The last piece of a 5 kg robot arm carries the user's gripper on an ISO 9409-1-50-4-M6 face: Ø63 spigot, Ø31.5 recess, four M6 on Ø50 and a 6 mm pin hole at 45° to them. Measured back from that face, the last joint lands at 40.5 mm with a Ø54 spigot 7 mm long, eight M3 screws on Ø62 starting at 22.5°, and an M3 locating screw at the pin's angle, 4 mm inside; an M8 × 0.75 socket at the pin's angle and a push button with the same thread, 45° round from it, sit at 21 mm, each with a 9 mm shank. A Ø52 circuit board, cut flat 17 mm from its middle on the side midway between the two fittings, stands inside on three M3 posts on Ø40, 6 mm high with 6 mm studs, at 112.5°, 202.5° and 292.5° from the pin, counted toward the button, 20 mm behind the face, the whole must be tight to IP54, grippers are changed often, the joint gives up to 35 N m, and 600 are made a year.

The face is fixed by the standard; what I choose is the body behind it. It is turned from 6061 at Ø74, then milled and drilled.

From the joint's side a Ø54 well, 26.5 mm deep, serves as the spigot's bore and as the room for the board. The 10 mm wall takes the M3 ring, and 9 mm is left at the two fittings, which suits their shanks. Each has a Ø12 spot face to seal on.

The recess is 11 mm deep, so 3 mm of floor separates it from the board's room. All holes in the face are blind: the M6 threads run 9 mm, and the drill stops 3.4 mm short of the well. Water on the tool side therefore has no way in. At 35 N m of bending the most loaded M6 sees 35 / (2 × 0.025) = 700 N. Countersunk mouths help screws and pin to start at every gripper change.

The model, in CadQuery:

```python
"""Tool flange. The tool's face lies at z = -94, z runs from there toward the joint, and x points to the pin hole.
The SMALL sizes are those of the arm's last joint."""

import math
import cadquery as cq

TOOL_LENGTH = 94
PILOT_PLAY = 0.03
LEAD, EDGE = 0.5, 0.3  # lead-in chamfer, broken edge
PITCH = {3: 0.5, 6: 1}
LOCATOR_BACK = 4
SMALL_FACE_Z = -53.5
SMALL_SPIGOT_D = 54
SMALL_BOLT_M, SMALL_BOLT_R, SMALL_BOLT_DEPTH = 3, 31, 8
SMALL_BOLT_ANGLES = tuple(22.5 + 45 * k for k in range(8))
TOOL_D, TOOL_SPIGOT, TOOL_SPIGOT_LENGTH, TOOL_RECESS, TOOL_RECESS_DEPTH = 74, 63, 7, 31.5, 11
TOOL_BOLT_R, TOOL_BOLT_ANGLES, TOOL_THREAD, TOOL_PIN, TOOL_PIN_DEPTH = 25, (45, 135, 225, 315), 9, 6, 6
TOOL_BOLT = 6
TOOL_MOUTH = 7
PORT_Z = -73
BUTTON_ANGLE = 45
TOOL_FLOOR = -80
PORT_THREAD = 8
PORT_SEAT = 36
PORT_SPOT = 12
TOOL_POST_R = 20
TOOL_POST_ANGLES = (90, 180, 270)
TOOL_STUD = 6
TOOL_BOARD_TURN = BUTTON_ANGLE / 2
DRILL_PAST, REAM_STOCK = 1.6, 0.2


def around(r, angle, z=0):
    return (r * math.cos(math.radians(angle)), r * math.sin(math.radians(angle)), z)


def ring_of(r, angles, z=0):
    return [around(r, a, z) for a in angles]


def radial(r, angle, z):
    """A place on a round face, with its z pointing outward."""
    return cq.Plane(origin=around(r, angle, z), xDir=(0, 0, 1), normal=around(1, angle))


def broken(corners):
    """The points of an outline whose corners are (radius, z) or (radius, z, chamfer)."""
    points = []
    for k, (r, z, *size) in enumerate(corners):
        for other in (corners[k - 1], corners[(k + 1) % len(corners)]) if size else ():
            share = size[0] / math.dist((r, z), other[:2])
            points.append((r + (other[0] - r) * share, z + (other[1] - z) * share))
        if not size:
            points.append((r, z))
    return points


def blind_holes(body, plane, points, d, depth, core=None, mouth=None):
    """Tapped holes, or with a core size reamed ones, and the drilled holes under them."""
    holes = body.copyWorkplane(cq.Workplane(plane)).pushPoints(points)
    holes = holes.cskHole(d, mouth, 90, depth) if mouth else holes.hole(d, depth)
    return holes.pushPoints(points).hole(core or d - PITCH[d], depth + DRILL_PAST)


def tool_flange_outline():
    face, bore, spigot = -TOOL_LENGTH, SMALL_SPIGOT_D / 2, (TOOL_SPIGOT - PILOT_PLAY) / 2
    return [(0, face + TOOL_RECESS_DEPTH), (TOOL_RECESS / 2, face + TOOL_RECESS_DEPTH), (TOOL_RECESS / 2, face, LEAD), (spigot, face, LEAD), (spigot, face + TOOL_SPIGOT_LENGTH),
            (TOOL_D / 2, face + TOOL_SPIGOT_LENGTH, 1), (TOOL_D / 2, SMALL_FACE_Z, EDGE), (bore, SMALL_FACE_Z, LEAD), (bore, TOOL_FLOOR), (0, TOOL_FLOOR)]


tool_face = cq.Plane(origin=(0, 0, -TOOL_LENGTH), xDir=(1, 0, 0), normal=(0, 0, -1))
coupling_face = cq.Plane(origin=(0, 0, SMALL_FACE_Z))
floor = cq.Plane(origin=(0, 0, TOOL_FLOOR))

flange = cq.Workplane("XZ").polyline(broken(tool_flange_outline())).close().revolve(360, (0, 0, 0), (0, 1, 0))

flange = blind_holes(flange, tool_face, ring_of(TOOL_BOLT_R, TOOL_BOLT_ANGLES), TOOL_BOLT, TOOL_THREAD, mouth=TOOL_MOUTH)
flange = blind_holes(flange, tool_face, [(TOOL_BOLT_R, 0)], TOOL_PIN, TOOL_PIN_DEPTH, core=TOOL_PIN - REAM_STOCK, mouth=TOOL_MOUTH)

# The tapped ring in the coupling face, and the cross hole for its locating screw.
flange = blind_holes(flange, coupling_face, ring_of(SMALL_BOLT_R, SMALL_BOLT_ANGLES), SMALL_BOLT_M, SMALL_BOLT_DEPTH)
flange = flange.cut(
    cq.Workplane("YZ", origin=(SMALL_SPIGOT_D / 2 - 1, 0, SMALL_FACE_Z - LOCATOR_BACK)).circle(1.5).extrude(17)
)

tool_posts = ring_of(TOOL_POST_R, [a + TOOL_BOARD_TURN for a in TOOL_POST_ANGLES])
flange = blind_holes(flange, floor, tool_posts, 3, TOOL_STUD + 1)

for angle in (0, BUTTON_ANGLE):
    flange = (
        flange.copyWorkplane(cq.Workplane(radial(TOOL_D / 2, angle, PORT_Z)))
        .pushPoints([(0, 0)])
        .cboreHole(PORT_THREAD, PORT_SPOT, TOOL_D / 2 - PORT_SEAT, 12)
    )

result = flange
```
